Parts 6 to 12 mm thick, mostly flat and some round, are gripped between two of these fingers. The datum is the corner of the jaw that carries the finger: a tang 7.6 mm wide and 10.3 mm high, and a shoulder square to it that reaches 6.2 mm inward, with a 0.5 mm radius in the corner between them, which the finger must clear. Clearance holes for #4-40 screws pass through the tang 2.6 and 7.6 mm above the shoulder, and the screws project 4.2 mm from it. The grip's centre plane lies 10.4 mm from the tang when closed and 13.7 mm when open. Each finger takes up to 107 N, which tips its jaw slightly outward. Customers may recut fingers for their own work. With two on each gripper, 1,000 are made a year.

Fingers get recut for new work, so they are milled from S355, which cuts easily, and are left soft. The whole side view is one profile; only the two threads are cut from the back.

At the tip, the face reaches 7.6 mm from the tang. Closed, that is 2.8 mm from the centre plane, 0.2 mm past the surface of a 6 mm part, which is there to take up play on the thinnest work. The face toes in by 0.2°, against the jaw's tipping.

It is 15.5 mm long and 14 mm wide, nearly twice the tang's width, to steady the work. A 120° vee, 0.8 mm deep to its rounded root, crosses it at 10.8 mm for round parts from about 7.3 mm; thinner ones sit on the flat below it. The threads have 4.5 mm of full form, and their drill holes leave about 1 mm behind the face.

The part in FreeCAD (millimetres):

```python
"""Finger."""

import math
import FreeCAD as App
import Part
from FreeCAD import Vector

INCH = 25.4
EDGE = 0.2  # broken edges
UNC_4 = (2.84, INCH / 40, 2.25)  # diameter, pitch, drill
TAP_LEAD, TAP_ROOM = 1.5, 1.5
JAW_X = 0.4
TANG_X = 10
SHOULDER_Y = 7.6
JAW_H = 17.9
FINGER_SCREW_Y, FINGER_SCREW_PITCH = 2.6, 5  # above the shoulder
FINGER_SCREWS = (FINGER_SCREW_Y, FINGER_SCREW_Y + FINGER_SCREW_PITCH)
FINGER_THREAD_DEPTH = 4.5
FINGER_X = JAW_X + TANG_X
FINGER_L, FINGER_W = 15.5, 14
FINGER_TIP_T, FINGER_HEEL = 3, 0.7
CLOSED_GAP = 6  # the thinnest work that it grips
OVERTRAVEL = 0.2  # each empty finger closes so much further, which is more than the linkage's play
FINGER_REACH = FINGER_X - CLOSED_GAP / 2 + OVERTRAVEL  # at its tip
FINGER_TOE = 0.2  # degrees; the face leans in by as much as the jaw tips under load
VEE_Y, VEE_DEPTH, VEE_ANGLE, VEE_ROOT_R = 10.8, 1.3, 120, 3.2  # for round work
FINGER_CORNER_R = 2


def tap_depth(thread, depth):
    d, pitch, drill = thread
    return round(depth + TAP_LEAD * pitch, 2)


def drill_depth(thread, depth):
    d, pitch, drill = thread
    return math.ceil((tap_depth(thread, depth) + TAP_ROOM * pitch) * 10) / 10


def tapped_hole(thread, depth, position, direction, mouth=EDGE):
    """The tool for a blind thread with a chamfered mouth and a flat floor, from position along direction."""
    d, pitch, drill = thread
    tapped, drilled = tap_depth(thread, depth), drill_depth(thread, depth)
    chamfer = Part.makeCone(d / 2 + mouth, d / 2, mouth, position, direction)
    bore = Part.makeCylinder(d / 2, tapped - mouth, position + direction * mouth, direction)
    floor = Part.makeCylinder(drill / 2, drilled - tapped, position + direction * tapped, direction)
    return chamfer.multiFuse([bore, floor])


def finger_outline():
    """Its side view, clockwise, as (x, y, corner radius)."""
    vee, toe = VEE_DEPTH * math.tan(math.radians(VEE_ANGLE / 2)), math.tan(math.radians(FINGER_TOE))
    face = [(0, 0, 0.5), (0, VEE_Y - vee, 0), (VEE_DEPTH, VEE_Y, VEE_ROOT_R), (0, VEE_Y + vee, 0), (0, FINGER_L, 0.5)]
    return [(0, FINGER_HEEL, 0), (-FINGER_HEEL, 0, 0), *[(depth + (FINGER_L - y) * toe - FINGER_REACH, y, radius) for depth, y, radius in face],
            (FINGER_TIP_T - FINGER_REACH, FINGER_L, FINGER_CORNER_R), (0, JAW_H - SHOULDER_Y + FINGER_CORNER_R / 2, FINGER_CORNER_R)]


def rounded_polygon(outline, z):
    """A closed wire at height z through (x, y, corner radius) points."""
    points = [Vector(x, y, z) for x, y, _ in outline]
    corners = []  # start, middle and end of each corner's arc
    for i, (_, _, radius) in enumerate(outline):
        p = points[i]
        if not radius:
            corners.append((p, None, p))
            continue
        back = (points[i - 1] - p).normalize()
        ahead = (points[(i + 1) % len(points)] - p).normalize()
        half = back.getAngle(ahead) / 2
        length = radius / math.tan(half)
        middle = p + (back + ahead).normalize() * (radius / math.sin(half) - radius)
        corners.append((p + back * length, middle, p + ahead * length))

    edges = []
    for i, (start, middle, end) in enumerate(corners):
        edges.append(Part.LineSegment(corners[i - 1][2], start).toShape())
        if middle is not None:
            edges.append(Part.Arc(start, middle, end).toShape())
    return Part.Wire(edges)


side = Part.Face(rounded_polygon(finger_outline(), -FINGER_W / 2))
finger = side.extrude(Vector(0, 0, FINGER_W))
for y in FINGER_SCREWS:
    finger = finger.cut(tapped_hole(UNC_4, FINGER_THREAD_DEPTH, Vector(0, y, 0), Vector(-1, 0, 0)))

result = finger
Part.show(result)
```
